- Takes the pull of an assist suit from a buckle behind the thigh to a forked strap on the knee cuff.
- Datum: the buckle's bar, 2.8 by 4.2 mm, for 20 mm webbing.
- Fork: 15 mm webbing folded to an upside-down V, its fold 67 mm below the bar. Each arm spreads 44 mm over the next 155.
- Pull: normally half of 250 N; 475 N if one leg takes everything at the overload trip.
- Flexes at every step; mud, rain, washing.
- No adjustment here.
- 1,000 a year.

475 N is the case that counts. In 20 by 1 mm polyester webbing it makes 24 MPa, and such webbing breaks at about 2.5 kN, five times the load. It needs no thicker strap, which would also bend less easily behind the thigh.

The upper end is a sewn eye, 5 mm across inside, because the bar's corners lie 2.5 mm from its middle. A 30 mm tail carries the seam.

The lower end laps 35 mm over the fork's fold. There each arm's centre line has moved out by 44 × 35 / 155 = 9.9 mm, just to the strap's edge. A longer lap would find little left to sew to.

That makes 157 mm of webbing, cut with a hot knife so that the ends don't fray.

CAD program (CadQuery, mm):

```python
"""Leg strap."""

import math
import cadquery as cq

NARROW = 20
WEB_T = 1
EYE_R = 2.5
EYE_TAIL = 30
BUCKLE_20 = dict(strap=20, wide=26, high=7.5, long=42, socket=27, slot=3.2, bar=2.8, wall=1.3, ring=5, slots=1)  # one to a leg, in aluminium: 2 kN to break, against 475 N if one leg takes the whole pull at the trip
FORK_AT = 305
LEG_BUCKLE_AT = 398
FORK_LAP = 35


def sin(degrees):
    return math.sin(math.radians(degrees))


def cos(degrees):
    return math.cos(math.radians(degrees))


def bar_at(buckle, half):
    """How far the strap bar of a buckle's "plug" or "socket" lies from the joint between them."""
    return (buckle["long"] - buckle["socket"] if half == "plug" else buckle["socket"]) - buckle["bar"] / 2


FORK_BAR = LEG_BUCKLE_AT - bar_at(BUCKLE_20, "socket")


def around(centre, radius, angle):
    """The point on an arc at an angle from its lowest point."""
    return centre[0] + radius * sin(angle), centre[1] - radius * cos(angle)


def leg_strap():
    """X up the leg to the eye at the origin, with the middle layer of the webbing on z = 0."""
    close, ease, thick = 20, 3, WEB_T
    ramp = ((EYE_R + thick / 2) * (1 + cos(close)) - (ease + thick / 2) * (1 - cos(close)) - thick - 0.1) / sin(close)
    start = FORK_AT - FORK_LAP - FORK_BAR
    eye = (0, EYE_R + thick / 2)
    bend = (
        -(EYE_R + ease + thick) * sin(close) - ramp * cos(close),
        ease + 2 * thick + 0.1 - thick / 2,
    )
    end = bend[0] - EYE_TAIL
    outer, inner = EYE_R + thick, EYE_R
    top, under = ease, ease + thick

    return (
        cq.Workplane("XZ")
        .moveTo(start, -thick / 2)
        .lineTo(0, -thick / 2)
        .threePointArc(around(eye, outer, 90), around(eye, outer, 180 + close))
        .lineTo(*around(bend, top, close))
        .threePointArc(around(bend, top, close / 2), around(bend, top, 0))
        .lineTo(end, bend[1] - top)
        .lineTo(end, bend[1] - under)
        .lineTo(*around(bend, under, 0))
        .threePointArc(around(bend, under, close / 2), around(bend, under, close))
        .lineTo(*around(eye, inner, 180 + close))
        .threePointArc(around(eye, inner, 90), around(eye, inner, 0))
        .lineTo(start, thick / 2)
        .close()
        .extrude(NARROW / 2, both=True)
    )


result = leg_strap()
```
